The crosshead of a small press moves 51 mm down from its raised position to a hard stop. Two slotted light switches on the side frame, the left one seen from the front, report the ends, and this flag trips them.

Heights are from the crosshead's top face when raised, and sideways distances from the side frame's face, all in mm. The crosshead's edge is 20 from the frame. It has two M3 threads 26 from the frame, 8 and 15 behind the plane of the slots, and its rear edge is 21 behind that plane.

The slots are 4 wide and upright. Their fork tips are 12 from the frame and their floors 3. One beam is 22 above the crosshead's top, the other 45 below it. The upper beam must be broken when the press is raised, and the lower one shortly before the hard stop. The flag carries no load beyond its own weight. We make 1,000 machines a year.

Both switches are in one line, so a single blade can serve them; only its upper and lower edges matter. The upper edge is 23 mm above the crosshead, 1 mm past the upper beam, and frees it after 1 mm of travel. The lower edge is 4 mm up, so it reaches the lower beam after 45 + 4 = 49 mm, 2 mm before the stop.

The flag is laser-cut from 1.5 mm DC01 steel, bent once, tumbled and zinc-plated. In the 4 mm slot it has 1.25 mm of air on each side. It reaches 5 mm past the fork tips and stays 4 mm off the slot's floor.

A 12 mm wide foot lies on the crosshead behind the slots' plane, with two 3.4 mm holes. From it the blade runs sideways to the switches. This arm begins 1 mm above the bend, so only the foot's width has to be bent.

The part in build123d (millimetres):

```python
"""Head flag.

z = 0 is the crosshead's top face. x = 0 is the line of the two screws, 26 from the side frame's face,
and x runs toward the frame. y = 0 is the middle plane of the slots, and the rear is at -y.
"""

from build123d import *

UP = (0, 0, 1)
UNDER = (Align.CENTER, Align.CENTER, Align.MAX)
CUT = Mode.SUBTRACT
CLEAR = {2: 2.4, 3: 3.4, 4: 4.5, 5: 5.5}


def facing(way, points):
    return [Location(Plane(p, z_dir=way)) for p in points]


def level(z, points, way=UP):
    return facing(way, [(x, y, z) for x, y in points])


sheet_t = 1.5
flag_holes = (8, 15)


def holes(d, places, deep=None):
    with Locations(*places):
        Hole(d / 2) if deep is None else Cylinder(d / 2, deep, align=UNDER, mode=CUT)


def bent(t, *points):
    """The section of a bent sheet: the points run counter-clockwise round its outside, and the inside radius is t."""
    with BuildSketch() as section:
        with BuildLine():
            Polyline(*points)
            offset(amount=t, side=Side.LEFT, kind=Kind.INTERSECTION)
        make_face()
        for nearest, radius in ((1, t), (0, 2 * t)):
            fillet([section.vertices().sort_by_distance(p)[nearest] for p in points[1:-1]], radius)
    return section.sketch


t = sheet_t
with BuildPart() as flag:
    with BuildSketch(Plane.YZ):
        add(bent(t, (-19.5, 0), (t / 2, 0), (t / 2, 4)))
    extrude(amount=6, both=True)
    with BuildSketch(Plane.XZ):
        Polygon((-6, 4), (19, 4), (19, 23), (11, 23), (11, 10), (-6, 10), align=None)
    extrude(amount=t / 2, both=True)
    holes(CLEAR[3], level(0, [(0, -y) for y in flag_holes]))

result = flag.part
```
